Between a robot's elbow and its wrist, this arm rolls about its own axis; lengths run forward from its rear end. Two ball bearings (100 mm bore, 13 mm wide) start at 0 and 105 mm, a drive gear with a 70 mm spigot is fixed to the rear end with eight M6 on an 86 mm circle, and an oil seal with a 110 mm lip ends at 132 mm, flush with a 160 mm housing; at 470 mm the wrist joins with four M8 threads, 108 × 88 mm apart, and two 6 mm dowels, and two of its shaft ends stand 4 mm proud, 39 mm to each side and 16 mm below the axis. A 28 mm drive shaft runs through the middle in a bearing (25 × 37 × 7 mm) and an oil seal (25 × 35 × 7 mm) near the front; 20 kg acts 340 mm beyond the wrist joint, everything is washed down, and 1,500 are made a year.

The elbow motors carry this piece, so it should be light, and a hollow casting is. It is sand-cast in A356 round one core: a 92 mm tube with walls of about 8 mm. At 650 mm from the load, 20 kg bends it with only about 130 N m, or 3 MPa, so stiffness sets the size and not strength.

The rear end is turned as one journal for both bearings. Aluminium would wear under a seal lip, so the journal has a 102 mm seat for a hard steel sleeve. In front of it a collar of 158 mm covers the housing's end with a 1.5 mm gap and keeps jets off the lip.

At the wrist the tube grows into a 140 × 112 mm block with pockets for the four screws. A 6 mm recess clears the shaft ends by 2 mm. Shaft bearing and dowel holes are bored in one set-up, so the gears meet in line.

CAD program (build123d, mm):

```python
"""Forearm. x runs forward along its axis, y to the left and z up; the rear end lies at x = 170."""

import math
from collections import namedtuple
from functools import cache
from build123d import *

CENTRE = (0, 0)
DRAFT = 1.5
SLOPE = math.tan(math.radians(DRAFT))
STOCK = 3  # on machined faces of castings
LEAD_IN = 0.5  # chamfer of seats and turned edges
PRESS = 0.04  # on a pressed shank
END_FLOAT = 0.4  # of a shaft with spur gears, between its two bearing seats
PITCH = {3: 0.5, 4: 0.7, 5: 0.8, 6: 1, 8: 1.25, 10: 1.5, 12: 1.75, 16: 2}
RING_LEAD_ANGLE = 30
SHIM = 0.5  # nominal; each shim is chosen at assembly
DOWEL_D, DOWEL_L = 6, 12
MARK_W = 4  # the arm stands at zero when the notch in its collar is in line with the one in the housing's end
B_61820 = (100, 125, 13)
B_6805 = (25, 37, 7)
SHAFT_SEAL = (25, 35, 7)
NOSE_END = 302
NOSE_R = 80
REAR_BEARING_X, FRONT_BEARING_X = 170, 275
TUBE_R, TUBE_BORE, WRIST_JOINT, WRIST_RECESS = 46, 70, 640, 6
WRIST_W, WRIST_H, WRIST_CORNER = 140, 112, 24
WRIST_SCREWS = [(y, z) for y in (-54, 54) for z in (-44, 44)]
WRIST_DOWELS = [(-36, 40), (30, -47)]
WRIST_DOWEL_IN = 12
WRIST_SCREW_SEAT, SLEEVE_SEAT, ARM_PAD_X = 622, 102, 355
WHEEL_4_CIRCLE = 86
WAYS = {"+X": ((1, 0, 0), (0, 1, 0)), "-X": ((-1, 0, 0), (0, 1, 0)), "+Y": ((0, 1, 0), (1, 0, 0)),
        "-Y": ((0, -1, 0), (1, 0, 0)), "+Z": ((0, 0, 1), (1, 0, 0)), "-Z": ((0, 0, -1), (1, 0, 0))}  # normal, own x


def point(way, level, spot=CENTRE):
    """The point at level on the way's axis; spot gives the two other coordinates."""
    xyz = list(spot)
    xyz.insert("XYZ".index(way[1]), level)
    return tuple(xyz)


def on(way, level, spot=CENTRE, turn=0):
    """A place whose z points that way."""
    return Plane(point(way, level, spot), x_dir=WAYS[way][1], z_dir=WAYS[way][0]).location * Rot(0, 0, turn)


def polar(radius, angle, centre=CENTRE):
    return centre[0] + radius * math.cos(math.radians(angle)), centre[1] + radius * math.sin(math.radians(angle))


def ring(diameter, count, start=0, centre=CENTRE):
    return [polar(diameter / 2, start + 360 * k / count, centre) for k in range(count)]


Cut = namedtuple("Cut", "kind name way level spots size depth cored pitch swing", defaults=[0, 0, 0])


def mouth_of(cut, spot):
    return Pos(point(cut.way, cut.level, spot)) * Rot(0, cut.swing, 0) * on(cut.way, 0)


def faced(name, way, level, spots, size, stock=STOCK, cored=0):
    """A face at level. size: a diameter, or (length, width, corner radius); cored: the diameter that is already open."""
    return Cut("face", name, way, level + (stock if way[0] == "+" else -stock), spots, size, stock, cored)


def pocket(name, way, level, spots, size, depth, cored=0):
    return Cut("pocket", name, way, level, spots, size, depth, cored)


def seat(name, way, level, spots, d, depth, cored=0):
    """An H7 bore with a lead-in."""
    return Cut("seat", name, way, level, spots, d, depth, cored)


def zero_notch(way, level, spot, size, depth):
    return pocket("zero notch", way, level, [spot], (*size, MARK_W / 2 - 0.1), depth)


def drilled(name, way, level, spots, d, depth):
    return Cut("drill", name, way, level, spots, d, depth)


def reamed(name, way, level, spots, d=DOWEL_D, depth=DOWEL_L / 2 + 1):
    return Cut("ream", name, way, level, spots, d, depth)


def tapped(name, way, level, spots, d, depth, pitch=0):
    return Cut("tap", name, way, level, spots, d, depth, 0, pitch or PITCH[d])


def first_drill(cut):
    """Diameter and depth of the drilled hole under a thread or a reamed hole."""
    if cut.kind == "tap":
        return round(cut.size - cut.pitch + 0.01, 1), cut.depth + 3 * cut.pitch
    return (round(cut.size - 0.2, 1), cut.depth + 1) if cut.kind == "ream" else (cut.size, cut.depth)


def drill_point(d):
    return d / 2 * math.tan(math.radians(20))


@cache
def cutter(cut):
    """The room that a feature takes, with its mouth on z = 0."""
    over = 0.5 * (cut.kind == "face")
    if isinstance(cut.size, tuple):
        with BuildPart() as room:
            with BuildSketch(level(over)):
                RectangleRounded(*cut.size)
            extrude(amount=-cut.depth - over)
        return room.part
    if cut.kind == "ring":
        return Pos(0, 0, -cut.depth) * washer(cut.cored, cut.size, cut.depth)
    r = cut.size / 2
    if cut.kind == "cone":
        return revolved([(0, 0), (r + cut.depth * math.tan(math.radians(RING_LEAD_ANGLE)), 0), (r, -cut.depth), (0, -cut.depth)])
    wall = [(r + LEAD_IN, 0), (r, -LEAD_IN), (r, -cut.depth)] if cut.kind == "seat" else [(r, over), (r, -cut.depth)]
    if cut.kind not in ("drill", "tap", "ream"):
        return revolved([(0, over), *wall, (0, -cut.depth)])
    d, depth = first_drill(cut)
    below = [(d / 2, -cut.depth), (d / 2, -depth)] if depth > cut.depth else []
    return revolved([(0, 0), *wall, *below, (0, -depth - drill_point(d))])


def machine(cuts):
    """Takes the features off the part that is being built."""
    for kinds in (("face",), ("pocket", "seat", "ring"), ("sink", "cone"), ("drill", "tap", "ream")):
        rooms = [mouth_of(cut, spot) * cutter(cut._replace(spots=None)) for cut in cuts if cut.kind in kinds for spot in cut.spots]
        if rooms:
            add(rooms, mode=Mode.SUBTRACT)


def outline(corners):
    """A face through corners (x, y) or (x, y, radius)."""
    points = [c[:2] for c in corners]
    if sum(a[0] * b[1] - b[0] * a[1] for a, b in zip(points, points[1:] + points[:1])) < 0:
        points.reverse()
    with BuildSketch() as sketch:
        Polygon(*points, align=None)
        for x, y, radius in (c for c in corners if len(c) == 3):
            fillet(sketch.vertices().sort_by_distance((x, y, 0))[0], radius)
    return sketch.face()


def oblong(x0, x1, y0, y1, radius=0):
    return outline([(x, y, radius) if radius else (x, y) for x, y in ((x0, y0), (x1, y0), (x1, y1), (x0, y1))])


def across(x):
    """The plane at x, with sketch coordinates y and z."""
    return Plane.YZ.offset(x)


def level(z):
    return Plane.XY.offset(z)


def revolved(profile):
    """A solid about z from corners (radius, z) or (radius, z, fillet)."""
    with BuildPart() as solid:
        revolve(Plane.XZ * outline(profile), Axis.Z)
    return solid.part


def drafted(face, ahead, behind=0, draft=DRAFT):
    """A prism that narrows from the face both ways: ahead along its normal, and behind."""
    with BuildPart() as solid:
        for start, amount in ((face, ahead), (-face, behind)):
            if amount:
                extrude(start, amount, taper=draft)
    return solid.part


def lofted(faces, ruled=True):
    with BuildPart() as solid:
        loft(faces, ruled=ruled)
    return solid.part


def lands(steps):
    """The steps as (diameter, from z, to z)."""
    ends = [steps[0], *(z for _, z in steps[1:])] if steps else []
    return [(d, a, b) for (d, b), a in zip(steps[1:], ends)]


def contour(steps, metal):
    """Corners (radius, z) along the steps, with a chamfer on each open edge but those of circlip grooves. metal: -1 for an outside, 1 for a bore."""
    row, corners = lands(steps), []
    for k, (d, a, b) in enumerate(row):
        for z, inward, near in ((a, 1, row[k - 1] if k else None), (b, -1, row[k + 1] if k + 1 < len(row) else None)):
            broken = d and b - a > 1.2 and (near is None or (near[0] - d) * metal / 2 > 1.5 * LEAD_IN)
            corners += [(d / 2 + metal * LEAD_IN, z), (d / 2, z + inward * LEAD_IN)][::inward] if broken else [(d / 2, z)]
    return corners


def wrist_section(x, right=-WRIST_W / 2, left=WRIST_W / 2, high=WRIST_H / 2, corner=WRIST_CORNER):
    lean = high * SLOPE
    return across(x) * outline([(left, 0), (left - lean, high, corner), (right + lean, high, corner), (right, 0), (right + lean, -high, corner), (left - lean, -high, corner)])


CAP_X, SLEEVE_X = NOSE_END + 1.5, FRONT_BEARING_X + B_61820[2] + SHIM


@cache
def forearm_skin():
    with BuildPart() as arm:
        add(on("+X", 0) * revolved([(0, REAR_BEARING_X - 7), (53, REAR_BEARING_X - 2), (53, FRONT_BEARING_X + 8), (54, FRONT_BEARING_X + 11), (54, CAP_X - 4), (NOSE_R - 1, CAP_X - 2), (NOSE_R - 1, CAP_X + 13, 14),
                                    (TUBE_R + 2, CAP_X + 24, 20), (TUBE_R, 400), (TUBE_R - 1, 590), (0, 590)]))
        add(lofted([wrist_section(560, -36, 36, 36, 30), wrist_section(592, -46, 46, 44, 34), wrist_section(610, -56, 56, 50, 28)], ruled=False))
        add(drafted(level(TUBE_R - 4) * oblong(ARM_PAD_X - 12, ARM_PAD_X + 12, -10, 10, 3), 7, draft=8))
        add(lofted([wrist_section(610, -56, 56, 50, 28), wrist_section(619), wrist_section(WRIST_JOINT + 6)]) & drafted(level(0) * oblong(590, WRIST_JOINT + STOCK + 1, -90, 90), 60, 60))
    return arm.part


@cache
def forearm_room():
    return on("+X", 0) * revolved([(0, REAR_BEARING_X - 8), (32, REAR_BEARING_X - 8), (32, 196), (41, 208), (41, 310), (38, 345), (37, 575, 10), (14, 605), (14, WRIST_JOINT + 5), (0, WRIST_JOINT + 5)])


def journal_stock():
    """What the lathe takes off the rear end."""
    path = contour((REAR_BEARING_X, (B_61820[0], SLEEVE_X), (SLEEVE_SEAT + 2 * PRESS, CAP_X), (2 * NOSE_R + 10, CAP_X + 9)), -1)[:-4]
    bore = [(TUBE_BORE / 2 - 10, REAR_BEARING_X + 8), (TUBE_BORE / 2, REAR_BEARING_X + 8), (TUBE_BORE / 2, REAR_BEARING_X + LEAD_IN), (TUBE_BORE / 2 + LEAD_IN, REAR_BEARING_X)]
    return bore, path + [(NOSE_R + 2, CAP_X)]


FRONT_SEAT_X = WRIST_JOINT - WRIST_RECESS
FRONT_SEAL_X = FRONT_SEAT_X - B_6805[2] - END_FLOAT - SHAFT_SEAL[2] - 1
FOREARM_CUTS = [
    faced("wrist face", "+X", WRIST_JOINT, [CENTRE], (170, 140, 32), STOCK + 1),
    pocket("room for the pinion shafts", "+X", WRIST_JOINT, [(0, -4)], (104, 54, 12), WRIST_RECESS),
    seat("shaft bearing", "+X", FRONT_SEAT_X, [CENTRE], B_6805[1], B_6805[2] + END_FLOAT, 28),
    seat("shaft seal", "+X", FRONT_SEAL_X + SHAFT_SEAL[2] + 1, [CENTRE], SHAFT_SEAL[1], SHAFT_SEAL[2] + 1, 28),
    pocket("shaft way", "+X", FRONT_SEAL_X, [CENTRE], 31, 18, 28),
    drilled("wrist screws", "+X", WRIST_JOINT, WRIST_SCREWS, 9, WRIST_JOINT - WRIST_SCREW_SEAT + 2),
    reamed("wrist dowels", "+X", WRIST_JOINT, WRIST_DOWELS, depth=WRIST_DOWEL_IN + 1),
    zero_notch("+Z", NOSE_R, (CAP_X + 2, 0), (12, MARK_W), 3),
    *[pocket("screw seats", way, hand * 56, [(WRIST_SCREW_SEAT - 14, y) for y in (-58, 58)], (28, 42, 5.2), 22) for way, hand in (("+Z", 1), ("-Z", -1))],
    tapped("wheel screws", "-X", REAR_BEARING_X, ring(WHEEL_4_CIRCLE, 8), 6, 13),
]


def washer(bore, outside, thick):
    return revolved([(bore / 2, 0), (outside / 2, 0), (outside / 2, thick), (bore / 2, thick)])


bore, outside = journal_stock()
with BuildPart() as arm:
    add(forearm_skin())
    add(forearm_room(), mode=Mode.SUBTRACT)
    add(on("+X", 0) * revolved(bore + outside + [(NOSE_R + 2, REAR_BEARING_X - 10), (bore[0][0], REAR_BEARING_X - 10)]), mode=Mode.SUBTRACT)
    machine(FOREARM_CUTS)

result = arm.part
```
